Operators snap this part on a vacuum spindle by hand, and it carries a small plastic suction tip below. From its upper face, which seats on a 7.6 mm sleeve, the spindle's spigot reaches in at 4.48 mm diameter to −2.85, carries an O-ring of 0.8 mm cord in a 2.5 mm groove to −3.95 and ends in a 3.7 mm lip at −4.45; a key 1.56 mm wide hangs 1 mm into it on one side, and a split ring of 0.3 mm wire, 4.26 mm inside when free, must lie with its top at −1.5 and open over the spigot, then close into the spigot's own groove, 4.16 mm across at its floor, whose sloping lower flank carries it. The tip's 2.05 mm shank enters 2.3 mm from below, with a 2.12 mm barb starting 1.85 mm in. It sees 14 N of thrust and pulls of about 10 N, at 8 mm pitch; 1,200 a year.

Light loads and a moving spindle suit 6061 aluminium, turned from bar.

The 4.5 mm socket guides the spigot with 0.02 mm of play. Below it a 3.8 mm bore leaves 0.65 mm for the O-ring's 0.8 mm cord. The wire ring lives in a groove 5.14 mm across, because over the 4.48 mm spigot it grows to 5.08. The groove's upper wall, at −1.5, hangs on the ring. Two side slots, 0.5 mm high, open the groove to the outside.

A notch 1.59 mm wide takes the key, with a flared mouth so that it finds its way.

At the bottom a 2.0 mm seat grips the tip's shank for 1.8 mm. It then widens to 2.3, so the barb springs out behind it. The body is 7.6 mm across and 7 long, with two flats 6.6 mm apart.

The part in OpenSCAD (millimetres):

```openscad
// Nozzle.

$fn = 96;
eps = 0.01;

LEAD = 0.3;   // lead-in chamfer
EDGE = 0.15;  // edge break
SLIM_D = 7.6;
SLIM_FLATS = 6.6;
SLIM_SOCKET = 4.5;
SOCKET_L = 2.9;
SEAL_BORE = 3.8;
SEAL_BORE_L = 4.55;
RING_GROOVE_H = 0.5;
WIRE_ROOM = 0.32;
LATCH = 1.5;
WINDOW_W = 0.5;
WINDOW_Y = 1.55;
NOTCH_W = 1.59;
NOTCH_L = 2;
NOTCH_FLARE = 0.2;
NOZZLE_L = 7;
NOZZLE_FLAT_L = 3;
TIP_SEAT = 2;
TIP_GRIP = 1.8;
TIP_ROOM_D = 2.3;

// A round piece, from the corners of its half section as [diameter, z].
module round_piece(corners) {
    rotate_extrude()
        polygon([for (c = corners) [c[0] / 2, c[1]]]);
}

// A hole with a lead-in, from z downward.
module hole(z, d, depth, lead) {
    translate([0, 0, z])
        round_piece([
            [0, eps], [d + 2 * lead, eps], [d + 2 * lead, 0],
            [d, -lead], [d, -depth], [0, -depth]
        ]);
}

// What the spanner flats take away; one of them faces -y.
module flats(count, across) {
    for (i = [0 : count - 1])
        rotate(i * 360 / count - 90)
            translate([across / 2, -across * 0.6])
                square([across / 4, across * 1.2]);
}

// The groove in which the spring ring opens over the spigot's bead.
function ring_room(socket) = socket + 2 * WIRE_ROOM;

// Beyond its seat, the room into which a tip's barb springs; top and length count down from the piece's upper face.
module tip_room(top, length) {
    translate([0, 0, TIP_GRIP - length])
        cylinder(d = TIP_ROOM_D, h = length - TIP_GRIP - top + eps);
}

// What the one-touch coupling takes out of a nozzle: socket, seal bore, groove for the spring ring, two windows and the key's notch.
module coupling(d, socket, latch) {
    hole(0, socket, SOCKET_L, LEAD);
    hole(-SOCKET_L, SEAL_BORE, SEAL_BORE_L - SOCKET_L, EDGE);

    translate([0, 0, -latch - WINDOW_W])
        cylinder(d = ring_room(socket), h = RING_GROOVE_H);

    for (side = [0, 1])
        mirror([0, side, 0])
            translate([-d, WINDOW_Y, -latch - WINDOW_W])
                cube([2 * d, d, WINDOW_W]);

    rotate([90, 0, 90])
        linear_extrude(d) {
            hull()
                for (side = [-1, 1])
                    translate([0, side * (NOTCH_L - NOTCH_W / 2)])
                        circle(d = NOTCH_W);
            circle(NOTCH_W / 2 + NOTCH_FLARE, $fn = 4);
        }
}

difference() {
    round_piece([
        [TIP_SEAT, 0], [SLIM_D - 2 * EDGE, 0], [SLIM_D, -EDGE],
        [SLIM_D, EDGE - NOZZLE_L], [SLIM_D - 2 * EDGE, -NOZZLE_L], [TIP_SEAT, -NOZZLE_L]
    ]);
    coupling(SLIM_D, SLIM_SOCKET, LATCH);
    tip_room(SEAL_BORE_L, NOZZLE_L);
    translate([0, 0, -NOZZLE_L - eps])
        linear_extrude(NOZZLE_FLAT_L + eps)
            flats(2, SLIM_FLATS);
}
```
